- Keeps a battery in place on a buoy's instrument plate, even if the buoy capsizes.
- Battery: 135 x 70 x 58 mm, 1.12 kg, with a plastic skin that mustn't be scratched or crushed.
- Datum: centre of its footprint on the plate, x along its length.
- M4 studs at (±80.5, 0) stand 8 mm above the plate; nuts go on from above.
- A fence, 18 mm high, stands behind the battery at y = 35.5. Nothing on the plate holds its front.
- Two foam pads, 25 x 30 x 4 mm, lie on the battery at x = ±52 and should be squeezed to 2.7 mm.
- The box above begins 80 mm over the plate.
- Damp air; 50 a year.

Upside down, the battery hangs with 11 N on this part; on its side it slides forward, where nothing else stops it. One folded strap handles both. It is a hat over the battery, with a tongue that hooks down over its front edge.

I cut it from 1.5 mm 5052 aluminium, which takes tight bends, and fold it. The strap is 30 mm wide. Inside it measures 136 mm, half a millimetre of play at each end. Its height of 60.7 mm leaves exactly 2.7 mm for the pads, so the feet meet the plate at the right squeeze and the nuts can't crush the battery.

The tongue reaches 16 mm down at y = -35.5 and keeps the battery against the fence. The feet are 18.5 mm long with 4.5 mm holes, which leaves the nuts clear of the bends. The top lies 62 mm above the plate, well under the box.

The cut edges and the tongue's two lower corners lie only 0.5 mm from the battery's skin, and left sharp they can scratch it. So the whole outline has its edges broken by 0.3 mm, and those two corners are rounded to 3 mm. The holes lie over 10 mm from the skin and are only deburred.

CAD program (CadQuery, mm):

```python
"""Battery strap."""

import cadquery as cq

CLEAR = {3: 3.4, 4: 4.5, 5: 5.5, 6: 6.6}
BATTERY = (135, 70, 58)
HOLD_W, HOLD_T, HOLD_FOOT, HOLD_TONGUE, HOLD_PLAY = 30, 1.5, 20, 16, 0.5
PAD_GAP = 2.7
HOLD_BREAK, HOLD_CORNER = 0.3, 3  # edges and the tongue's lower corners, so that they don't scratch the battery
HOLD_SCREW_X = BATTERY[0] / 2 + 13
HOLD_IN_W, HOLD_IN_H = BATTERY[0] + 2 * HOLD_PLAY, BATTERY[2] + PAD_GAP

x, toe = HOLD_IN_W / 2, HOLD_IN_W / 2 + HOLD_FOOT
tight, wide = HOLD_T, 2 * HOLD_T
top = HOLD_IN_H + HOLD_T
strap = (
    cq.Workplane("XZ", origin=(0, HOLD_W / 2, 0))
    .moveTo(0, HOLD_IN_H)
    .lineTo(x - tight, HOLD_IN_H)
    .tangentArcPoint((x, HOLD_IN_H - tight), relative=False)
    .lineTo(x, wide)
    .tangentArcPoint((x + wide, 0), relative=False)
    .lineTo(toe, 0)
    .lineTo(toe, HOLD_T)
    .lineTo(x + wide, HOLD_T)
    .tangentArcPoint((x + HOLD_T, wide), relative=False)
    .lineTo(x + HOLD_T, top - wide)
    .tangentArcPoint((x + HOLD_T - wide, top), relative=False)
    .lineTo(0, top)
    .mirrorY()
    .extrude(HOLD_W)
    .edges("<X or >X or <Y or >Y")  # both sides and the feet's ends
    .chamfer(HOLD_BREAK)
    .copyWorkplane(cq.Workplane("XY", origin=(0, 0, HOLD_T)))
    .pushPoints([(-HOLD_SCREW_X, 0), (HOLD_SCREW_X, 0)])
    .hole(CLEAR[4])
)

# keeps the battery back against the fence
y, low = -BATTERY[1] / 2 - HOLD_PLAY, HOLD_IN_H - HOLD_TONGUE
tongue = (
    cq.Workplane("YZ", origin=(-HOLD_W / 2, 0, 0))
    .moveTo(y - HOLD_T, low)
    .lineTo(y, low)
    .lineTo(y, HOLD_IN_H - tight)
    .tangentArcPoint((y + tight, HOLD_IN_H), relative=False)
    .lineTo(0, HOLD_IN_H)
    .lineTo(0, top)
    .lineTo(y - HOLD_T + wide, top)
    .tangentArcPoint((y - HOLD_T, top - wide), relative=False)
    .close()
    .extrude(HOLD_W)
    .edges("<Z and |Y")
    .fillet(HOLD_CORNER)
    .edges("<Z and |X")
    .chamfer(HOLD_BREAK)  # runs on round the corners and up both sides
)

result = strap.union(tongue)
```
